- The steel back of a rubber end-stop bumper: it holds the rubber to a stop face on a robot's joints.
- Datum: the middle between the stop face's two M5 threads, which lie at x = ±9 mm.
- Room centred on the datum, at the tightest of the stop faces: 33 mm along x and 32 mm across.
- A rubber block is moulded onto the front and should cover as much of the face as it can.
- The screws' heads, 9.5 mm across, clamp the plate directly.
- Load: 36 kN straight through, when the strongest joint pushes against its stop at full torque. At one of its stops the lug that strikes the rubber covers it only from x = -5 mm to the end at +16.5 mm. A run-away joint can bring more; the bumper is then replaced.
- Six to a robot, 1800 a year.

Rubber alone can't be clamped by screws, as it creeps and the screws go loose. A steel back gives the heads something firm and keeps the block from shrinking out of shape after moulding.

The plate measures 33 × 32 mm with 3 mm corners, which fills the tightest seats to their edges. Two 5.5 mm holes take the screws. Spread by the rubber, the load only presses the plate flat on the casting: the lug covers 21.5 × 32 mm of it, or some 600 mm² without the rubber's opening for the screw head, and 36,000 N over that is 60 MPa, well below the 140 MPa that even soft DC01 bears. If the rubber is crushed down to the screw heads, they may dent the plate; the bumper is then replaced, plate and all. Strength therefore doesn't set the thickness. I take 2 mm, enough to stay flat under the heads while leaving the height to the rubber.

It is laser-cut, which needs no tool, then tumbled to take off the burr before it goes into the rubber mould. The moulder degreases it and brushes a bonding agent on its front, as rubber doesn't hold on bare steel. It has no other coating.

The model, in build123d:

```python
"""Bumper plate."""

import math
from build123d import *

BUMPER, BUMPER_PLATE, BUMPER_SCREWS = (33, 32, 8), 2, 18
SCREW = {3: (5.5, 2.5, 0.5, 3.4, 6.5), 4: (7, 3, 0.7, 4.5, 8), 5: (8.5, 4, 0.8, 5.5, 10), 6: (10, 5, 1, 6.6, 11), 8: (13, 6, 1.25, 9, 15), 10: (16, 8, 1.5, 11, 18), 12: (18, 10, 1.75, 13.5, 20), 16: (24, 14, 2, 17.5, 26)}


def up(z, x=0, y=0):
    return Plane((x, y, z), (1, 0, 0), (0, 0, 1))


def polar(r, angle):
    return r * math.cos(math.radians(angle)), r * math.sin(math.radians(angle))


def ring(r, count, start=0):
    return [polar(r, start + 360 * k / count) for k in range(count)]


def outline(points):
    """A face through (u, v) corners. A third number rounds that corner; "arc" makes the point the middle of an arc."""
    edges, points = [], list(points)
    for k, point in enumerate(points):
        before, after = points[k - 1], points[(k + 1) % len(points)]
        if point[-1] == "arc":
            edges.append(Edge.make_three_point_arc(before[:2], point[:2], after[:2]))
        elif after[-1] != "arc":
            edges.append(Edge.make_line(point[:2], after[:2]))
    face = Face(Wire(edges))
    for point in points:
        if len(point) == 3 and point[2] != "arc":
            face = face.fillet_2d(point[2], [face.vertices().sort_by_distance(point[:2])[0]])
    return face if face.normal_at().Z > 0 else -face


def rounded(width, height, radius, u=0, v=0):
    return outline([(u + i * width / 2, v + j * height / 2, radius) for i, j in ((-1, -1), (1, -1), (1, 1), (-1, 1))])


def disc(d, u=0, v=0):
    return Face(Wire.make_circle(d / 2, up(0, u, v)))


def tap_drill(cut):
    return round(round((cut.d - cut.pitch) * 20) / 20, 2) if cut.kind == "tap" else cut.d - 0.2


def removed(cut):
    """The solids that a feature takes away."""
    if cut.sketch:
        return [Solid.extrude(cut.plane.offset(-cut.depth) * face, cut.plane.z_dir * (cut.depth + cut.above)) for face in cut.sketch.faces()]
    r, top, point = cut.d / 2, cut.above, math.tan(math.radians(20))
    if cut.kind == "drill":
        profile = [(0, top), (0, -cut.depth - r * point), (r, -cut.depth), (r, top)]
    elif cut.kind in ("tap", "ream"):
        core = tap_drill(cut) / 2
        unfinished = [(core, -cut.depth)] if cut.drill_depth != cut.depth else []
        profile = [(0, 0), (0, -cut.drill_depth - core * point), (core, -cut.drill_depth), *unfinished, (r, -cut.depth), (r, 0)]
    else:
        inner = cut.inner / 2
        mouth = [(r, -cut.lead), (r + cut.lead, 0)] if cut.lead else [(r, top)]
        profile = [(inner, top), (inner, -cut.depth), (r, -cut.depth), *mouth, *([(r + cut.lead, top)] if cut.lead and top else [])]
    shape = Solid.revolve(Plane.XZ * outline(profile), 360, Axis.Z)
    return [cut.plane.location * Pos(u, v) * shape for u, v in cut.at]


def machine(cuts):
    """Takes the features out of the part that is being built."""
    for cut in cuts:
        add(removed(cut), mode=Mode.SUBTRACT, clean=False)


BUMPER_HOLES = ring(BUMPER_SCREWS / 2, 2)


def pierced(face, *holes):
    for points, d in holes:
        face = face - [disc(d, u, v) for u, v in points]
    return face.face()


def bumper_plate_flat():
    return pierced(rounded(*BUMPER[:2], 3), (BUMPER_HOLES, SCREW[5][3]))


flat = bumper_plate_flat()
thickness = BUMPER_PLATE
cuts = ()

with BuildPart() as part:
    extrude(flat, amount=thickness, dir=(0, 0, 1))
    machine(cuts)

result = part.part
```
